Between a mower's blade motor and its cutting disc sits a hub that must run true at 2,800 rpm and pass on 0.3 N m, in wet grass. Measured upward from the disc's upper face, the motor's 8 mm shaft ends at -2.5 mm and has a flat, 3.2 mm from its axis and 5 mm long, centred at 10.5 mm; the disc is 3 mm thick, with a 14 mm bore and three 4.5 mm holes on a 29 mm circle for M4 x 10 screws from below. The motor's casing begins at 17 mm, and the space around is 48 mm across. The disc must come off without disturbing the hub; 20,000 are needed a year.

True running decides the process. Bore, disc seat and spigot are turned from aluminium bar in one chucking, so they share one axis. Aluminium also takes threads that survive repeated disc changes.

The 13.9 mm spigot centres the disc with 0.05 mm of play to each side and ends flush with its underside. A 37 mm flange, 7 mm thick, gives the disc a flat seat. Its three M4 threads use the full 7 mm that the screws offer beyond the disc.

Above it a 20 mm boss rises to 15 mm, which leaves 2 mm to the motor's casing. A radial M4 thread at 10.5 mm takes a set screw that bears on the shaft's flat. At 0.3 N m the force at the shaft's surface is 0.3 / 0.004 = 75 N. The hub stays on the shaft when the three disc screws come out.

The part in CadQuery (millimetres):

```python
"""Disc hub; the disc's upper face, from which the brief measures, lies at z = 10."""

import cadquery as cq

DISC_SEAT = 10
HUB_BOLT_R = 14.5
HUB_TOP = 25
SET_SCREW_Z = 20.5

HUB = dict(spigot=13.9, flange=37, flange_top=DISC_SEAT + 7, boss=20, bore=8, foot=DISC_SEAT - 3, edge=0.5)


def make_disc_hub():
    spigot, flange, neck, e = HUB["spigot"] / 2, HUB["flange"] / 2, HUB["boss"] / 2, HUB["edge"]
    foot, shoulder, bore = HUB["foot"], HUB["flange_top"], HUB["bore"] / 2
    hub = (
        cq.Workplane("XZ")
        .polyline([
            (bore, foot), (spigot - e, foot), (spigot, foot + e), (spigot, DISC_SEAT),
            (flange, DISC_SEAT), (flange, shoulder - e), (flange - e, shoulder),
            (neck, shoulder), (neck, HUB_TOP - e), (neck - e, HUB_TOP),
            (bore + e, HUB_TOP), (bore, HUB_TOP - e),
        ])
        .close()
        .revolve(360, (0, 0, 0), (0, 1, 0))
    )
    bolt_holes = (
        cq.Workplane("XY", origin=(0, 0, DISC_SEAT))
        .polarArray(HUB_BOLT_R, 60, 360, 3)
        .circle(4 / 2)
        .extrude(shoulder - DISC_SEAT)
    )
    set_screw = cq.Workplane("YZ", origin=(0, 0, SET_SCREW_Z)).circle(2).extrude(neck + 1)
    return hub.cut(bolt_holes).cut(set_screw)


result = make_disc_hub()
```
